1,200 couplings a year are needed for the wire cage of a drone. Each joins two straight ends of 3 mm hardened wire on one axis, and must come apart on site with a hex key.

- Datum: the point where the wires' axis meets the face of a flat plate. The plate's normal is 30 degrees from the axis.
- The first wire comes out of a 3.2 mm wide slot in the plate and ends 10 mm from the datum.
- The second wire's tip is 11 mm from the datum, and the wire runs on away from the plate.
- Each wire has a flat, 1.2 mm from its axis and 3.5 mm long, centred 4 mm behind its tip. Both flats face the same way, to the side where the plate slants away from the coupling.
- In eight of twelve places the coupling bears on the plate, where the axis is 6.6 mm from the nearer edge. In the other four it stands free.
- Bending at the joint: up to 1.5 N m. Knocks, dry air.

A turned aluminium bar, 7 mm in diameter and 21 mm long on its axis, does the job with one shape for all twelve places. Two blind bores of 3.1 mm leave a 1 mm web between them. Each wire stops on the web, so its depth needs no measuring.

One end is milled at 30 degrees to lie flat on the plate. Its footprint is 8 x 7 mm, which leaves 1.9 mm of bearing on each side of the slot and stays inside the plate's edge. Where the coupling stands free, the slant does no harm.

Two M2.5 set screws sit 6 and 15 mm from the square end, over the wires' flats. The 1.95 mm wall gives them about four threads. The section is weakest at these holes: 1.5 N m gives about 75 MPa there, against some 275 MPa at yield.

The square end has a chamfer outside, and a lead-in for the wire. The sleeve is anodised.

The model, in CadQuery:

```python
"""Main sleeve. The origin is on the axis at the square end; the brief's datum, on the plate, is at z = 21."""

from math import cos, radians, sin
import cadquery as cq

LEAD_IN = 0.3
MAIN_SLANT = 30
SLEEVE_D, SLEEVE_L, SLEEVE_EDGE = 7, 21, 0.5
SOCKET_BORE, SOCKET_L = 3.1, 10
FLAT_AT = 4
SET_D = 2.5
SET_ZS = (SOCKET_L - FLAT_AT, SLEEVE_L - SOCKET_L + FLAT_AT)
RIB_END = SLEEVE_L - SOCKET_L
slant = radians(MAIN_SLANT)

tube = (
    cq.Workplane("XY")
    .circle(SLEEVE_D / 2)
    .extrude(SLEEVE_L + SLEEVE_D)
    .faces("<Z")
    .edges()
    .chamfer(SLEEVE_EDGE)
    .faces("<Z")
    .workplane(origin=(0, 0, 0))
    .cskHole(SOCKET_BORE, SOCKET_BORE + 2 * LEAD_IN, 90, depth=SOCKET_L)
)
upper_bore = cq.Workplane("XY", origin=(0, 0, RIB_END)).circle(SOCKET_BORE / 2).extrude(SLEEVE_L)
slant_plane = cq.Plane(
    origin=(0, 0, SLEEVE_L),
    xDir=(cos(slant), 0, sin(slant)),
    normal=(-sin(slant), 0, cos(slant)),
)
waste = cq.Workplane(slant_plane).rect(4 * SLEEVE_D, 4 * SLEEVE_D).extrude(2 * SLEEVE_D)
set_holes = (
    cq.Workplane("YZ")
    .pushPoints([(0, z) for z in SET_ZS])
    .circle(SET_D / 2)
    .extrude(SLEEVE_D)
)

result = tube.cut(upper_bore).cut(waste).cut(set_holes)
```
